- Holds a depth camera inside the front cover of a cleaning robot, looking forward and down through a slot.
- Camera: 90 x 22 x 20 mm with round ends, 62 g. Two M3 threads in its back, 45 mm apart; its cable leaves rearward.
- Datum: the middle of the camera's lens face. This face stands 0.3 mm behind the inside of the cover's sloping recess wall.
- That wall is 3 mm ABS. It is flat in front of the lens, and rounds away from the camera at both ends, from about 50 mm off the middle.
- No screw may show outside, and the camera must come out from inside.
- Loads: shocks of 5 g on the camera, about 3 N.
- Dry and indoors. 300 a year.

The camera has threads only in its back, and the cover may show no screws. So the holder is a bridge: a back behind the camera and a cheek at each end, bonded to the inside of the cover. Two M3 screws through the back hold the camera, which comes out without touching the bond.

The cheeks land where the recess rounds away. I let them reach up to 3 mm past the lens face and trim them to the cover's inner surface. That fitted end is easy to sinter in PA12 and would need a tool or an awkward milling set-up otherwise.

The opening between the cheeks is 96 mm, which leaves 3 mm at each end of the camera. Each cheek is 10 mm thick and 24 mm high. The 5 mm round on its outer corner stands clear of the cover, so about 8 mm of the thickness lands, and the two offer about 380 mm² of bond for a 3 N load. The back is 5 mm thick. It has 3.4 mm screw holes 45 mm apart, and a 12 mm hole between them for the cable.

The model, in FreeCAD:

```python
"""Front camera holder."""

import math
import FreeCAD as App
import Part
from FreeCAD import Vector

LEFT = Vector(1, 0, 0)
SIDES = (1, -1)
CLEAR = {3: 3.4, 4: 4.5, 5: 5.5, 6: 6.6, 8: 9}  # clearance holes for screws
WALL = 3
TOP = 1040
SCOOP_W, SCOOP_DEEP, SCOOP_DROP, SCOOP_DRAFT, SCOOP_R = 126, 34, 22, 18, 8
FRONT_SCOOP = (722, 616)  # top and foot of the camera recess
CAMERA = (90, 22, 20)  # length, height, depth
CAMERA_PITCH = 45
HOLDER_T = 5
HOLDER_REACH = 3  # of a camera holder's cheeks past the lens


def tan(degrees):
    return math.tan(math.radians(degrees))


def window(wide, z, reach, r):
    """A block from z[0] to z[1] that reaches both ways along y, with round corners."""
    block = Part.makeBox(wide, 2 * reach, z[1] - z[0], Vector(-wide / 2, -reach, z[0]))
    return block.makeFillet(r, [e for e in block.Edges if abs(e.CenterOfMass.y) < 0.001])


def scoop(top, foot, wall):
    """A camera recess in a face at y = 0 that looks ahead: a ceiling that holds the camera, and a ramp that runs out below."""
    knee = (SCOOP_DEEP, top - SCOOP_DROP)
    corners = [(-SCOOP_DEEP / 2, top + SCOOP_DROP / 2), knee, (-SCOOP_DEEP / 2, foot - (knee[1] - foot) / 2)]
    points = [Vector(-SCOOP_W, y, z) for y, z in corners[::-1]]
    side = Part.Face(Part.makePolygon(points + points[:1])).makeOffset2D(wall, 2)
    body = side.extrude(Vector(2 * SCOOP_W, 0, 0))

    # the drafted sides, moved out by the wall
    out = wall / math.cos(math.radians(SCOOP_DRAFT))
    wide = SCOOP_W / 2 + SCOOP_DEEP * tan(SCOOP_DRAFT) + out
    narrow = SCOOP_W / 2 - 2 * SCOOP_DEEP * tan(SCOOP_DRAFT) + out
    points = [Vector(-wide, -SCOOP_DEEP, 0), Vector(wide, -SCOOP_DEEP, 0),
              Vector(narrow, 2 * SCOOP_DEEP, 0), Vector(-narrow, 2 * SCOOP_DEEP, 0)]
    body = body.common(Part.Face(Part.makePolygon(points + points[:1])).extrude(Vector(0, 0, TOP)))
    return body.makeFillet(SCOOP_R + wall, [e for e in body.Edges if e.CenterOfMass.y > 0])


def scoop_camera(top):
    """The place of a camera just behind the ceiling of its recess."""
    slope = math.hypot(SCOOP_DEEP, SCOOP_DROP)
    out = Vector(0, -SCOOP_DROP / slope, -SCOOP_DEEP / slope)
    at = Vector(0, SCOOP_DEEP * 0.55, top - SCOOP_DROP * 0.55) - out * (WALL + 0.3)
    return App.Placement(at, App.Rotation(LEFT, out.cross(LEFT), out, "ZXY"))


place = scoop_camera(FRONT_SCOOP[0])
recess = scoop(*FRONT_SCOOP, WALL).transformed(place.inverse().toMatrix())

length, high, deep = CAMERA
holder = window(length + 26, (-deep - HOLDER_T, HOLDER_REACH), high / 2 + 1, 5)
holder = holder.cut(window(length + 6, (-deep, 30), high, 2.5))
holder = holder.cut(recess)
for s in SIDES:
    holder = holder.cut(Part.makeCylinder(CLEAR[3] / 2, HOLDER_T, Vector(s * CAMERA_PITCH / 2, 0, -deep - HOLDER_T)))
holder = holder.cut(Part.makeCylinder(12 / 2, HOLDER_T, Vector(0, 0, -deep - HOLDER_T)))

result = holder
Part.show(result)
```
